Design the piece that surrounds a vacuum chamber just behind its front rim. It stiffens the chamber, stands it on two legs and carries the door.

- Datum: chamber centre, seen from the front.
- Chamber outside: 396 x 376 mm, 18 mm corner radii, with weld beads at mid-height on both sides.
- Legs: M5 bolts at x ±215, z -212 and -237.
- Hinge arms pass through at x 218, z ±108; each is 11.6 wide and 64 tall. Their brackets, 88 tall, stand on this piece's back at x 206 to 212.
- Latch shaft at x -217, z 0. Its pawl is 20 wide and reaches 10 above and 32 below the shaft to pass through. It then turns to point left and must bear on this piece's back.
- Front panel studs: M5 with 6.5 mm collars, at x ±230, z -165 and 193.
- Loads: 8 N per mm of wall, inward; a 6 kg door whose weight acts 232 mm from the hinge line.
- Cabinet inside: x ±320, z up to 215.
- 300 a year.

All these interfaces lie in one plane, so one flat plate can serve them: 6 mm 304 stainless, laser-cut, with the leg holes tapped M5. It welds to a stainless chamber without mixing metals.

The ring is 490 x 420 mm. Its opening clears the chamber by 1 mm, and six small lands, three above and three below, centre it in height; they can be filed to fit. Notches at mid-height clear the weld beads.

The sides are 46 mm wide to take latch and hinges. The latch slot is 24 x 52 mm, 2 mm clear of the pawl on each side, and leaves 16 mm of plate outside it for the pawl to bear on. The hinge slots are 14 x 68 mm. The door pulls on the upper hinge with only about 60 x 232 / 216 = 64 N.

Two ears reach down to the leg bolts. Stud holes are 7 mm, to clear the 6.5 mm collars.

The part in FreeCAD (millimetres):

```python
"""Front frame, seen from the front: x to the right, y to the back from its front face, z up from the bench.

The brief's datum, the chamber's centre, is at x = 0, z = AXIS.
"""

import FreeCAD as App
import Part
from FreeCAD import Vector

FRAME_STUDS = [(x, z) for x in (-230, 230) for z in (322, 680)]
AXIS = 487
ROOM_W = 384
ROOM_H = 364
ROOM_R = 12
PLATE = 6
RING_GAP = 1
WALL = ROOM_W / 2 + PLATE
RIB = 22
LEG_X = 215
LEG_BOLTS = (250, 275)
HINGE_X = 218
HINGES = (AXIS - 108, AXIS + 108)
HINGE_ARM = 64
LATCH_X = -217
AFT = Vector(0, 1, 0)


def block(x, z, width, height):
    """A block as thick as the plate, centred on x and z."""
    return Part.makeBox(width, PLATE, height, Vector(x - width / 2, 0, z - height / 2))


def rounded_block(x, z, width, height, radius):
    """The same block with its four corners rounded."""
    body = block(x, z, width, height)
    corners = [e for e in body.Edges if e.BoundBox.YLength > PLATE / 2]
    return body.makeFillet(radius, corners)


def holes(points, d, depth):
    return [Part.makeCylinder(d / 2, depth, Vector(*point), AFT) for point in points]


def door_openings():
    """Slots for the pawl and the hinge arms, cut alike in the front panel and the frame behind it."""
    latch = rounded_block(LATCH_X, AXIS - 11, 24, 52, 4)
    return [latch] + [rounded_block(HINGE_X, z, 14, HINGE_ARM + 4, 1.5) for z in HINGES]


def ring_plate(half_width):
    """A stiffener round the chamber; its ears are bolted to the legs."""
    ring = rounded_block(0, AXIS, 2 * half_width, ROOM_H + 2 * (PLATE + RIB), 20)
    ears = [rounded_block(x, LEG_BOLTS[1], 50, 80, 6) for x in (-LEG_X, LEG_X)]
    ring = ring.fuse(ears).removeSplitter()

    opening_h = ROOM_H + 2 * (PLATE + RING_GAP)
    ring = ring.cut(rounded_block(0, AXIS, 2 * (WALL + RING_GAP), opening_h, ROOM_R + PLATE + RING_GAP))
    ring = ring.cut(rounded_block(0, AXIS, 2 * WALL + 6, 14, 2))  # clears the beads of the shell's seams
    lands = [
        block(x, z, 8, 2 * RING_GAP)  # small lands centre it, and are filed to fit
        for x in (-150, 0, 150)
        for z in (AXIS - opening_h / 2, AXIS + opening_h / 2)
    ]
    ring = ring.fuse(lands).removeSplitter()
    return ring.cut(holes([(x, 0, z) for x in (-LEG_X, LEG_X) for z in LEG_BOLTS], 5, PLATE))  # tapped M5


frame = ring_plate(LEG_X + 30)
frame = frame.cut(door_openings())
frame = frame.cut(holes([(x, 0, z) for x, z in FRAME_STUDS], 7, PLATE))

result = frame
Part.show(result)
```
